- Pushes a snap button out through the wall of a scooter's handle tube, so that the handle locks in the bar.
- Tube: 19 mm bore. Datum: the wall opposite the button.
- The button slides square to the tube. Released, its inner end is 16.6 mm from the datum, with a central socket 2 mm wide and 4.9 mm deep that can take a spring's end.
- Stroke: 4.5 mm. A thumb should feel no more than about 20 N.
- The tube ends 16 mm from the button on one side; on the other it is free for more than 80 mm.
- A 3 mm elastic cord passes 7 mm to one side of the middle.
- It goes in through the tube's open end, with no fastener.
- Damp and salt; 40,000 a year.

A coil under the button would have to sit free in a round tube. A bent wire can stand on the far wall and locate itself in the button's socket, so this is a V of 1.8 mm wire, in 301 stainless against the salt.

One end is a 9.5 mm upright leg that fills the socket and stops the button from wandering. The V's two arms run 45 mm into the long side of the tube, and its foot comes back to the wall right under the button. All of it lies in one plane, 0.9 mm either side of the middle, so the cord passes freely.

The long arms keep the force low. Two 45 mm arms of this wire give about 1.6 N/mm, so the 4.5 mm stroke adds some 7 N to the preload. The bends have a 2.7 mm centre-line radius, 1.5 wire diameters. The preload is set by bending the V further open than it sits, and is to be checked on samples.

The model, in OpenSCAD:

```openscad
// Button spring.

$fn = 96;

// the buttons' springs
V_WIRE = 1.8;
V_SPANS = [["handle", 21.5], ["height", 16]];
V_HOOK = 9.5;
V_LONG = 45;
V_FOOT = 3;
V_POINT = 3.3;
V_BEND = 2.7;

kind = "handle";

function v_span(kind) = [for (s = V_SPANS) if (s[0] == kind) s[1]][0];

// corners of the wire's centre line, as [x, z]
function v_points(kind) =
    let (span = v_span(kind), top = span - V_HOOK, foot = V_WIRE / 2 + 0.04)
    [
        [0, span],
        [0, top],
        [-V_LONG, V_POINT + 2 * V_BEND + 1],
        [-V_LONG, V_POINT],
        [-V_FOOT, foot],
        [V_FOOT, foot]
    ];

function heading(a, b) = atan2(b[1] - a[1], b[0] - a[0]);
function left(h) = [-sin(h), cos(h)];

// stations [point, heading] along the bend at corner p, between a and b
function bend(a, p, b, r) =
    let (
        h0 = heading(a, p),
        turn = heading(p, b) - h0,
        side = sign(turn) * r,
        start = p - r * tan(abs(turn) / 2) * [cos(h0), sin(h0)],
        centre = start + side * left(h0),
        steps = ceil(abs(turn) * $fn / 360)
    )
    [for (i = [0 : steps])
        let (h = h0 + turn * i / steps)
        [centre - side * left(h), h]];

// round wire along a path in the XZ plane, its corners bent to radius r
module wire(path, d, r) {
    last = len(path) - 1;
    stations = concat(
        [[path[0], heading(path[0], path[1])]],
        [for (i = [1 : last - 1])
            each bend(path[i - 1], path[i], path[i + 1], r)],
        [[path[last], heading(path[last - 1], path[last])]]
    );
    n = $fn;
    rings = len(stations);

    points = [for (s = stations, j = [0 : n - 1])
        let (
            a = 360 * j / n,
            q = s[0] + d / 2 * cos(a) * left(s[1])
        )
        [q[0], d / 2 * sin(a), q[1]]];

    faces = concat(
        [[for (j = [n - 1 : -1 : 0]) j]],
        [for (k = [0 : rings - 2], j = [0 : n - 1])
            let (m = (j + 1) % n)
            [(k + 1) * n + m, (k + 1) * n + j, k * n + j, k * n + m]],
        [[for (j = [0 : n - 1]) (rings - 1) * n + j]]
    );

    polyhedron(points = points, faces = faces, convexity = 4);
}

module spring(kind) {
    wire(v_points(kind), V_WIRE, V_BEND);
}

spring(kind);
```
